- On a robot's vertical axis, this piece turns with the drum and pushes a sliding end stop at each end of the range.
- Datum: the axis, and the drum's lower face. The drum is Ø516; its lower face may be drilled and tapped between radii 205 and 258, clear of the drum's own 18 M12 screws: their Ø20 counterbores open there at 243 radius, 20° apart, the first 10° from straight ahead.
- The stop's blade, 32 thick, begins 273 from the axis and reaches from 29 below the face to 42 above it. The push should come about 2 below the face.
- A fixed flange of 230 radius stands inside; the fixed deck lies 33 below; the surrounding box begins at 324 radius.
- Torque about the axis: 4.4 kN m rated, 11 kN m at peak, from either side.
- Needed: 150 a year, painted, in a dusty hall.

Two shapes are wanted: an arc that hugs the drum, and a finger that reaches past 273 to the blade. As a sand casting both come in one piece, and only the ledge that takes the drum and the screw holes are machined. Ductile iron, because the finger bends under shock.

The arc spans 76° between radii 233 and 267. A lip 15 high reaches up the drum's outside with 0.3 of play and centres the piece.

The finger is round, so it meets the blade alike from both sides. It is thickest, Ø50, at 293 radius and ends at 318. At peak it pushes with 11 000 / 0.293 = 38 kN; at its root, Ø34 and 26 mm inward, that bends it to about 250 MPa, so the grade ordered must yield well above this.

Three M10 screws of class 12.9 at 245 radius, 20° apart and midway between the drum's own, clamp it from below with sunk heads. Rated torque is 4400 / 0.245 = 18 kN there, about what friction holds. At peak the screws also work in shear.

The model, in build123d:

```python
"""Striker. The drum's lower face lies at z = 267, and the finger points straight ahead, along +x.

The casting's fillets, where finger and arc meet, are left undrawn.
"""

import math
from functools import cache
from typing import NamedTuple
from build123d import *

UP = (0, 0, 1)
DOWN = (0, 0, -1)
AHEAD = (1, 0, 0)
LEAD_IN = 0.5
RING_LEAD_IN = (1.2, 30)  # of a seat that an O-ring enters: how far it widens a side, and its angle
METRIC = {3: (0.5, 5.5, 2.5, 3.4, 6.5), 4: (0.7, 7, 3, 4.5, 8), 5: (0.8, 8.5, 4, 5.5, 10), 6: (1, 10, 5, 6.6, 11), 8: (1.25, 13, 6, 9, 15),
          10: (1.5, 16, 8, 11, 18), 12: (1.75, 18, 10, 13.5, 20), 16: (2, 24, 14, 17.5, 26), 20: (2.5, 30, 17, 22, 33), 24: (3, 36, 19, 26, 40)}
TAP_DRILL = {3: 2.5, 4: 3.3, 5: 4.2, 6: 5, 8: 6.8, 10: 8.5, 12: 10.2, 16: 14, 20: 17.5, 24: 21}


def facing(origin, way, x=None):
    """A frame at origin whose z points that way."""
    return Plane(origin, x_dir=x or ((0, 1, 0) if way[0] else (1, 0, 0)), z_dir=way).location


def polar(radius, angle):
    return radius * math.cos(math.radians(angle)), radius * math.sin(math.radians(angle))


class Bore(NamedTuple):
    """Round cuts that go down from the frame's XY plane. how: face, seat, sink (milled), drill, ream or tap."""

    how: str
    at: Location
    d: float
    depth: float
    spots: list = [(0, 0)]
    rough: float = 0  # the hole that is there before, or the island that a face leaves
    through: bool = False
    pitch: float = 0  # of a fine thread
    sealed: bool = False  # an O-ring enters this seat
    travel: float = 0  # a slot, whose ends lie so far to each side along y
    countersink: float = 0  # of a blind thread

    def within(self, place):
        return self._replace(at=place.inverse() * self.at)

    @property
    def lead(self):
        return self.pitch or METRIC[self.d][0]

    @property
    def core(self):
        return self.d - self.pitch if self.pitch else TAP_DRILL[self.d]

    @property
    def drilled(self):
        return self.depth if self.through else self.depth + 3 * self.lead


class Bolts(NamedTuple):
    """A set of socket screws. The frame lies on the joint face, z toward the heads."""

    at: Location
    spots: list
    size: int
    length: int
    grip: float

    def heads(self):
        return [self.at * Pos(x, y, self.grip) for x, y in self.spots]

    def tapped(self, through=0):
        return Bore("tap", self.at, self.size, through or self.length - self.grip + 2 * METRIC[self.size][0], self.spots, through=bool(through))

    def cleared(self, over=0):
        return Bore("drill", self.at * Pos(0, 0, self.grip + over), METRIC[self.size][3], self.grip + over, self.spots, through=True)

    def sunk(self, depth):
        return Bore("sink", self.at * Pos(0, 0, self.grip + depth), METRIC[self.size][4], depth, self.spots)


def broken(points):
    """Corners (r, z) or (r, z, chamfer) of a closed profile, with the chamfers laid in."""
    out = []
    for before, (r, z, *edge), after in zip(points[-1:] + points[:-1], points, points[1:] + points[:1]):
        for other in (before, after) if edge else ():
            share = edge[0] / math.dist(other[:2], (r, z))
            out.append((round(r + (other[0] - r) * share, 4), round(z + (other[1] - z) * share, 4)))
        if not edge:
            out.append((r, z))
    return out


def turned(points, at=Location()):
    """The solid of a profile (r, z) about the frame's z."""
    return revolve(Face(Wire.make_polygon([(r, 0, z) for r, z in broken(points)])), Axis.Z, mode=Mode.PRIVATE).solid().moved(at)


def cutter(bore):
    r, low = bore.d / 2, -bore.depth
    if bore.how == "tap" and not bore.through:
        mouth = [(bore.countersink / 2, 0), (r, r - bore.countersink / 2)] if bore.countersink else [(r, 0)]
        return turned([(0, 0), *mouth, (r, low), (bore.core / 2, low), (bore.core / 2, -bore.drilled), (0, -bore.drilled)])
    if bore.travel:
        return slab(hull((0, -bore.travel, r), (0, bore.travel, r)), DOWN, bore.depth)
    if bore.how == "seat":
        wide, angle = RING_LEAD_IN if bore.sealed else (LEAD_IN, 45)
        return turned([(0, 0), (r + wide, 0), (r, -wide / math.tan(math.radians(angle))), (r, low), (0, low)])
    inner = bore.rough / 2 if bore.how == "face" else 0
    return turned([(inner, 0), (r, 0), (r, low), (inner, low)])


def machine(bores):
    """Cuts the bores out of the part that is being built: first the milled ones, then the holes."""
    for kinds in (("face",), ("seat", "sink", "bore"), ("drill", "ream", "tap")):
        if tools := [cutter(b).moved(b.at * Pos(x, y)) for b in bores if b.how in kinds for x, y in b.spots]:
            add(tools, mode=Mode.SUBTRACT)


def hull(first, second, plane=Plane.XY):
    """The face round two circles (u, v, r), as a belt lies."""
    (a, ra), (b, rb) = ((Vector(u, v), r) for u, v, r in (first, second))
    way = (b - a).normalized()
    left, right = (way.rotate(Axis.Z, s * math.degrees(math.acos((ra - rb) / (b - a).length))) for s in (1, -1))
    return plane * Face(Wire([Edge.make_three_point_arc(a + left * ra, a - way * ra, a + right * ra), Edge.make_line(a + right * ra, b + right * rb),
                              Edge.make_three_point_arc(b + right * rb, b + way * rb, b + left * rb), Edge.make_line(b + left * rb, a + left * ra)]))


def contour(plane, *runs):
    """A closed wire of runs that follow each other: two points are a line, three an arc, more a spline."""
    make = lambda p: Edge.make_line(*p) if len(p) == 2 else Edge.make_three_point_arc(*p) if len(p) == 3 else Edge.make_spline([Vector(q) for q in p], parameters=list(range(len(p))))
    return plane * Wire([make(run) for run in runs])


def sector(inner, outer, start, end):
    """The runs round a piece of a ring."""
    arcs = [[polar(r, a) for a in (start, (start + end) / 2, end)] for r in (inner, outer)]
    return [arcs[0][0], arcs[1][0]], arcs[1], [arcs[1][2], arcs[0][2]], arcs[0][::-1]


def slab(outline, way, depth):
    return Solid.extrude(outline if isinstance(outline, Face) else Face(outline), Vector(way) * depth)


DRUM_R, DRUM_LOW, DRUM_SEAM = 258, 267, 352


def ring(inner, outer, low, high):
    return turned([(inner, low), (outer, low), (outer, high), (inner, high)])


STRIKER_LOW, STRIKER_TOP = 245, 282
STRIKER_BOLTS = Bolts(facing((0, 0, DRUM_LOW), DOWN), [polar(245, a) for a in (-20, 0, 20)], 10, 25, 11)
STRIKER_R, STRIKER_ARC, STRIKER_TIP, STRIKER_MIDDLE = (233, 267), 38, 318, 265
STRIKER_BORES = [STRIKER_BOLTS.sunk(DRUM_LOW - STRIKER_LOW - STRIKER_BOLTS.grip), STRIKER_BOLTS.cleared()]


@cache
def striker_casting():
    (r0, r1), a = STRIKER_R, STRIKER_ARC
    with BuildPart() as part:
        for inner, levels in ((r0, (STRIKER_LOW, STRIKER_MIDDLE, DRUM_LOW + 2)), (DRUM_R - 2, (DRUM_LOW + 2, STRIKER_TOP))):
            leaning = [(z, 0.03 * abs(z - STRIKER_MIDDLE)) for z in levels]
            add(Solid.make_loft([contour(Plane.XY.offset(z), *sector(inner + d, r1 - d, d / 4 - a, a - d / 4)) for z, d in leaning], ruled=True))
        finger = contour(Plane.XZ, [(0, r1 - 6), (15, r1 - 6)], [(15, r1 - 6), (24, STRIKER_TIP - 32)], [(24, STRIKER_TIP - 32), (20, STRIKER_TIP - 10), (0, STRIKER_TIP)], [(0, STRIKER_TIP), (0, r1 - 6)])
        add(revolve(Face(finger), Axis.Z, mode=Mode.PRIVATE).moved(facing((0, 0, STRIKER_MIDDLE), AHEAD, UP)))
    return part.part


with BuildPart() as part:
    add(striker_casting())
    add(ring(0, DRUM_R + 0.3, DRUM_LOW, DRUM_SEAM), mode=Mode.SUBTRACT)
    machine(STRIKER_BORES)

result = part.part
```
